Job: turn one scrubbing disc under a bathroom robot and pass the floor's push into the body. The disc comes off downward by hand for washing.

Heights are from the gear case's mounting face, up positive; the floor is at −28.

- Ball bearing 6 x 13 x 5, −2.5 to 2.5. It takes the thrust.
- Bronze bush, bore 4, 13 to 17.
- Steel gear, bore 5, pressed on, 2.6 to 8.
- Lip seal for an 8 mm shaft, −7 to −3.
- Disc: hexagon socket of 8 across flats, −13 to −7.6. Below its floor, four spring fingers close to a 5.2 bore and end at −20.7. The passage above them is 6.2 wide.

Stay at least 3 mm off the floor. Thrust is 4 N in use and 104 N under a leaning hand; torque reaches 0.28 N m, at about 260 rpm. The lower end stands in dirty water and cleaner. Make 40,000 a year.

The lower end is always wet, so I turn the shaft from stainless 303 and mill only the hexagon.

Thrust sets the middle: the 8 mm seal journal ends in a shoulder under the bearing's inner ring, which sits on a 6.004 mm seat, a light press. Above it, a 5.06 mm knurl holds the gear, and a 3.96 mm journal runs in the bush. Torsion in the 5 mm section is 16 x 280/(π x 125) = 11 MPa, so the bores of the bought parts set the diameters.

The hexagon is 5.4 mm long and carries the torque, with a taper at its lower end for the disc to find. Its end face takes the disc's push.

Retention is separate: a 5 mm neck leads down to a 6 mm knob, over which the fingers snap. The knob's upper shoulder slopes at 25° to the axis, so a firm pull spreads them again. The tip ends 4.4 mm above the floor.

The model, in build123d:

```python
"""Spindle."""

import math
from build123d import *

WALL = 3
BAY_Z = 25
FACE = 3
PINION_FACE = 4
LEVEL = 3.5
OUTPUT_Z = 5
SEAT_Z = 2.5
BEARING_TIGHT = (0.004, 0.01)
SEAL = (8, 14, 4)
BEARING = (6, 13, 5)
END_BUSH = (4, 7, 4)
KNURL_D = 5.06
GEAR_SHOULDER = SEAT_Z + 0.1
JOURNAL_PLAY = 0.04
BRUSH_TRAIN = (0, 0, 0)
HEX_AF, HEX_R, HEX_TIP = 8, 4.5, (0.9, 1.1)  # the hexagon that drives the disc: across flats, the radius of its turned corners, its lead-in
HEX_Z, NECK_D, KNOB_D, KNOB_Z, KNOB_ANGLE = (15, 20.4), 5, 6, (4.4, 7.4), 25  # the hexagon, and a snap knob that lets go at 20 N
BRUSH_MOUNT = BAY_Z + WALL


def level(z):
    return Plane.XY.offset(z)


def profile(points):
    """The half section (radius, z) of a round piece."""
    return Plane.XZ * Face(Wire.make_polygon(points))


def pinion_z(stage):
    """The lower face of the pinion that drives the wheel of that stage; stage 0 is the output."""
    return OUTPUT_Z + stage * LEVEL - (PINION_FACE - FACE) / 2


def cover_z(train):
    return pinion_z(len(train) - 1) + PINION_FACE + 0.5


def shaft_top(train, seat, play):
    """The half section (radius, z) of an output shaft from its top to the seal's journal."""
    top, end, knurl, journal, seal = cover_z(train) + 1, (END_BUSH[0] - JOURNAL_PLAY) / 2, KNURL_D / 2, (seat[0] - play) / 2, SEAL[0] / 2
    gear, shoulder = OUTPUT_Z + FACE, SEAT_Z - seat[2] - 2.5 * max(play, 0)
    return [
        (end - 0.4, top), (end, top - 0.4), (end, gear + 0.3), (knurl, gear - 0.4), (knurl, GEAR_SHOULDER), (journal - 0.15, GEAR_SHOULDER),
        (journal, SEAT_Z - 0.3), (journal, shoulder), (seal - 0.25, shoulder), (seal, shoulder - 0.6),
    ]


def hexagon_end(low):
    """The lead-in of a hexagon that ends at low, as (radius, z)."""
    return (HEX_R, low + HEX_TIP[1]), (HEX_R - HEX_TIP[0], low)


def output_shaft(points, low, high):
    """Turned to its half section, with a hexagon between two heights."""
    with BuildPart() as part:
        revolve(profile([(0, points[0][1]), *points, (0, points[-1][1])]), Axis.Z)
        with BuildSketch(level(low)):
            Circle(HEX_AF)
            RegularPolygon(HEX_AF / 2, 6, major_radius=False, rotation=30, mode=Mode.SUBTRACT)
        extrude(amount=high - low, mode=Mode.SUBTRACT)
    return part.part


def spindle_profile():
    (hex_low, hex_high), (tip, neck) = ([z - BRUSH_MOUNT for z in pair] for pair in (HEX_Z, KNOB_Z))
    shoulder = neck - (KNOB_D - NECK_D) / 2 / math.tan(math.radians(KNOB_ANGLE))
    return [
        *shaft_top(BRUSH_TRAIN, BEARING, -BEARING_TIGHT[0]), (SEAL[0] / 2, hex_high), (HEX_R, hex_high), *hexagon_end(hex_low),
        (NECK_D / 2, hex_low), (NECK_D / 2, neck), (KNOB_D / 2, shoulder), (KNOB_D / 2, tip + 1.4), (KNOB_D / 2 - 0.8, tip),
    ]


result = output_shaft(spindle_profile(), *(z - BRUSH_MOUNT for z in HEX_Z))
```
